Air enters each digit's actuator here, on the back of the hand. The datum is the middle of a fixed holder. It has a bore of 8.2 mm at each end and between them a chamber 5.1 mm long and 14.1 mm across; its collar toward the fingers lies from 2.5 to 4.5 mm. A polyurethane tube, 7 mm outside, comes from behind and ends 5 mm past the datum. At 23 mm, a clip with a 14.2 mm bore holds the far end, where the skin runs on unbroken into the digit's next folds. At 1 bar the part must lengthen and push with about 20 N; under vacuum it pulls back on the holder with 11 N. Relief is at 1.1 bar. Expect 500,000 cycles with sweat and cleaner; 100,000 are needed a year.

The part must seal, lengthen and hang on to its holder, so all three are blown in one skin of copolyester elastomer, with no joint in the folds.

A bead 14 mm across and 4.8 mm long lies in the chamber. Inside the collar the skin drops to 8 mm, so the vacuum's 11 N lands on a shoulder 3 mm deep and not on glue.

The nozzle behind the bead has a 7.1 mm bore, which leaves 0.05 mm round the tube for adhesive. The same bore returns past the bead and guides the tube's end, so the tube stays on the axis. Air pushes it out with only 0.11 x 38.5 = 4 N.

Four folds, 21 mm over the crests and 0.6 mm thick, work at a mean area of 199 mm²: 20 N at 1 bar. The far end is half of a 14 mm neck for the clip. A digit's whole bellows is blown and fitted in one length, and is parted here only in the drawing: a cut end in the clip would leak.

The part in build123d (millimetres):

```python
"""Root bellows."""

import math
from build123d import *

PITCH = 23  # from clip to clip
CLIP_W = 9
CREST_D, ROOT_D, FOLDS = 21, 12, 4
SKIN = 0.6  # at crests, flanks and roots alike: the parison is extruded thicker where it becomes a crest
OPEN_PITCH, OPEN_CREST_D = 47, 17  # it is blown with its folds further open than any curl draws them, and then heat-set closed
CREST_R, ROOT_R = 1.1, 0.5
NECK_D = 14
NECK_L = 7.6
NECK_GROOVE = 3
WAIST_D, BEAD_X = 11, 2.4  # each end has a bead behind the collar of its holder, on which the vacuum pulls
NOZZLE_D = 8
NOZZLE_BORE = 7.1
NOZZLE_END = 5.5
LONG = 7


def fold_arcs(middle, pitch, crest_d, inside):
    """Roots and crests of one fold group, each as three points. It begins and ends with a root, at a clip's face"""
    crest, root = crest_d / 2 - CREST_R, ROOT_D / 2 + ROOT_R
    step, rise = (pitch - CLIP_W) / FOLDS / 2, crest - root
    lean = math.atan2(step, rise) - math.asin((CREST_R + ROOT_R) / math.hypot(step, rise))
    cos, sin = math.cos(lean), math.sin(lean)
    arcs = []
    for k in range(-1, 2 * FOLDS):
        x = middle + (k + 1 - FOLDS) * step
        y, r, way = (root, ROOT_R + inside * SKIN, -1) if k % 2 else (crest, CREST_R - inside * SKIN, 1)
        arcs.append([(x - r * cos, y + way * r * sin), (x, y + way * r), (x + r * cos, y + way * r * sin)])
    return arcs


def bellows_body(groups, inside=False, longer=0, opened=False):
    """A digit's whole bellows as a solid, or the air in it: nozzle, fold groups, necks and closed tip. The root holder is the origin. opened: as it is first blown."""
    skin = SKIN if inside else 0
    pitch, crest_d = (OPEN_PITCH, OPEN_CREST_D) if opened else (PITCH, CREST_D)
    neck, waist, face, tip = NECK_D / 2 - skin, WAIST_D / 2 - skin, CLIP_W / 2 + ROOT_R, groups * pitch
    nozzle, end = (NOZZLE_BORE if inside else NOZZLE_D) / 2, -NOZZLE_END - longer
    with BuildPart() as body:
        with BuildSketch() as outline:
            with BuildLine():
                run = [(end, 0), (end, nozzle), (skin / 2 - BEAD_X, nozzle), (skin / 2, neck), (BEAD_X - skin - 0.4, neck), (BEAD_X - skin - 0.1, neck - 0.3),
                       (BEAD_X - skin, nozzle), (face + skin, nozzle), (face + skin, waist)]
                for k in range(1, groups + 1):
                    first, last = 1 if k == 1 else 0, -1 if k == groups else None  # at an end holder the flank runs on to the waist
                    for arc in fold_arcs((k - 0.5) * pitch, pitch, crest_d, inside)[first:last]:
                        Polyline(*run, arc[0])
                        ThreePointArc(*arc)
                        run = [arc[2]]
                    if k < groups:
                        half = [(0.4 + skin / 3, ROOT_D / 2 - skin), (NECK_GROOVE / 2 + skin / 3, neck), (NECK_L / 2 - skin, neck)]
                        run += [(k * pitch + side * x, y) for side in (-1, 1) for x, y in half[::side]]
                near, far, bevel = tip - BEAD_X + skin, tip + BEAD_X - skin, 1.5 - 0.6 * skin
                Polyline(*run, (tip - face - skin, waist), (near, waist), (near + 0.1, neck - 0.3), (near + 0.4, neck), (far - bevel, neck), (far, neck - bevel), (far, 0), (end, 0))
            make_face()
            corners = [(tip - face - skin, waist)]  # the end flanks' feet and the necks' shoulders
            if not inside:
                corners += [(face, nozzle), *[(k * pitch + side * NECK_L / 2, neck) for k in range(1, groups) for side in (-1, 1)]]
            fillet([outline.vertices().sort_by_distance((x, y, 0))[0] for x, y in corners], ROOT_R + skin)
        revolve(axis=Axis.X)
    return body.part


groups = LONG
k = 1

outside, inside = bellows_body(groups), bellows_body(groups, inside=True)
with BuildPart() as bellows:
    add(outside)
    add(inside, mode=Mode.SUBTRACT)
    if k > 1:
        split(bisect_by=Plane.YZ.offset((k - 1) * PITCH))
    if k < groups:
        split(bisect_by=Plane.YZ.offset(k * PITCH), keep=Keep.BOTTOM)

result = bellows.part
```
